A trolley rolls inside an aluminium rail, and this part ends its travel at the rail's outer end. The rail is 66 mm wide and 70 mm high with 3 mm corners. It has two 9 mm cross holes, 10 mm from its end, at heights of 14 and 56 mm above its underside. A rubber buffer, 16 mm in diameter and 25 mm long with an M6 thread in its base, must stand on the plane of the rail's end, 31 mm above the underside, and point inward. The trolley and its load, 37 kg, may arrive at 0.5 m/s. A cover on the trolley travels 7 mm below the rail and comes to within 5 mm of its end. The cap must come off for service, and its outside is wiped with disinfectant. Make 150 a year.

The blow is ½ × 37 × 0.5² = 4.6 J, taken by the buffer and passed to the rail. Two M8 bolts run across cap and rail, so the blow loads them in shear and does not pull on threads.

The cap slips 20 mm over the rail, with 0.5 mm of room a side and 0.6 mm on top. Its pocket is open below, because a lower wall as thick as the sides would meet the trolley's cover. Side walls of 8.5 mm leave enough metal for the M8 thread in the far one and for sunk bolt heads in the near one. The end wall is 10 mm thick, and the buffer's screw is sunk 4 mm into it.

I mill the cap from aluminium 6061 and paint it. At 150 a year a casting would still need most of this machining.

The model, in FreeCAD:

```python
"""Stop cap. Its mouth is z = 0; the rail's underside is y = 0."""

import FreeCAD as App
import Part
from FreeCAD import Vector

CLEAR = {3: 3.4, 4: 4.5, 5: 5.5, 6: 6.6, 8: 9, 10: 11}

RAIL_W = 66
RAIL_H = 70
CAP_W = 84
CAP_H = 86
CAP_L = 30
CAP_DEPTH = 20
CAP_BOLTS = (14, 56)
BUMPER_Z = 31


def upright_edges(shape):
    return [e for e in shape.Edges if abs(e.tangentAt(e.FirstParameter).z) > 0.99]


def cap_pocket(beyond):
    width = RAIL_W + 1
    pocket = Part.makeBox(
        width, RAIL_H + 0.6 + beyond, CAP_DEPTH, Vector(-width / 2, -beyond, -CAP_DEPTH)
    )
    top = [e for e in upright_edges(pocket) if e.CenterOfMass.y > 0]
    return pocket.makeFillet(3.3, top)


cap = Part.makeBox(CAP_W, CAP_H, CAP_L, Vector(-CAP_W / 2, 0, -CAP_L))
cap = cap.makeFillet(3, upright_edges(cap))
cap = cap.cut(cap_pocket(1))

inward = Vector(-1, 0, 0)
for y in CAP_BOLTS:
    side = Vector(CAP_W / 2, y, -CAP_DEPTH / 2)
    cap = cap.cut(Part.makeCylinder(8 / 2, CAP_W, side, inward))
    cap = cap.cut(Part.makeCylinder(CLEAR[8] / 2, CAP_W / 2, side, inward))
    cap = cap.cut(Part.makeCylinder(14.5 / 2, 4, side, inward))

end = Vector(0, BUMPER_Z, -CAP_L)
cap = cap.cut(Part.makeCylinder(CLEAR[6] / 2, CAP_L, end))
cap = cap.cut(Part.makeCylinder(16 / 2, 4, end))

result = cap.removeSplitter()
Part.show(result)
```
